We need a handle by which a hook rod moves a small tray in a tube furnace.

It sits on the outer face of the tray's end wall, which is 3 mm clear quartz glass. Datum: a point on that face, on the tray's centre line and 9 mm above its underside. Round it the face is flat for 9.5 mm to each side, 2.5 mm up and 6 mm down. Keep below the rim, 3 mm above the datum. Outward there is free room.

The hook's tip is up to 5 mm across and drops in from above. Usual pulls are 0.5 N; a stuck tray gets a brief 30 N straight outward. Tongs also lift the full tray here: 47 g, centred 50 mm behind the face.

The handle sees 1100 °C for a day, 1200 °C briefly, fast cooling and acid baths, and may not shed metal. Yearly need: 2,000.

A tip that drops in from above wants a closed eye lying flat. I wind it from quartz glass rod round a graphite mandrel in the flame; the same glass as the wall can be fused to it and moves with it when hot.

The eye is 8.5 mm, 3.5 mm more than the largest tip. For the 30 N tug the ring's moment is 30 × 5.75 / π = 55 N mm, which gives 21 MPa in 3 mm rod, against about 48 MPa at breaking. In 2 mm rod it would be 64 MPa. Lifting puts 0.46 × 57 = 26 N mm on two limbs, or 5 MPa; held by one side, about 10 MPa.

The ring's centre is 6.8 mm from the wall, so the rod is flattened by 0.45 mm against the wall and joins over a broad patch. There the glass flares at R1.5, settles 0.15 mm into the soft wall and runs out through an R0.3 toe, which avoids a notch. The foot is 12.5 × 4.8 mm and reaches 2.4 mm up, inside the flat.

CAD program (build123d, mm):

```python
"""Pull ring. Closed ring of round rod; its root flares and runs out tangent to the end wall.

Origin in the middle of the eye, X outward, Z up; the brief's datum lies at X = -6.8, Y = Z = 0.
"""

from build123d import *

WIDTH = 25
HEIGHT = 12
END_WALL = 3  # takes the ring's pull
ROD_D = 3
EYE_D = 8.5
RING_OUT = 6.8  # from the end wall to the middle of the eye
ROOT_R = 1.5  # flare of the glass gathered at the root
ROOT_SINK = 0.15  # how far that flare settles into the soft wall
TOE_R = 0.3  # runs the flare out tangent to the wall
RING_R = (EYE_D + ROD_D) / 2

wall = Plane.YZ.offset(-RING_OUT)
with BuildPart() as ring:
    Torus(RING_R, ROD_D / 2)
    for depth, radius in ((ROOT_SINK, ROOT_R), (0, TOE_R)):
        with BuildSketch(wall.offset(-depth)):
            Rectangle(WIDTH, HEIGHT)
        extrude(amount=-END_WALL)
        wall_face = ring.faces().filter_by(Axis.X).sort_by(Axis.X)[-1]
        fillet(wall_face.inner_wires()[0].edges(), radius)
    split(bisect_by=wall)

result = ring.part
```
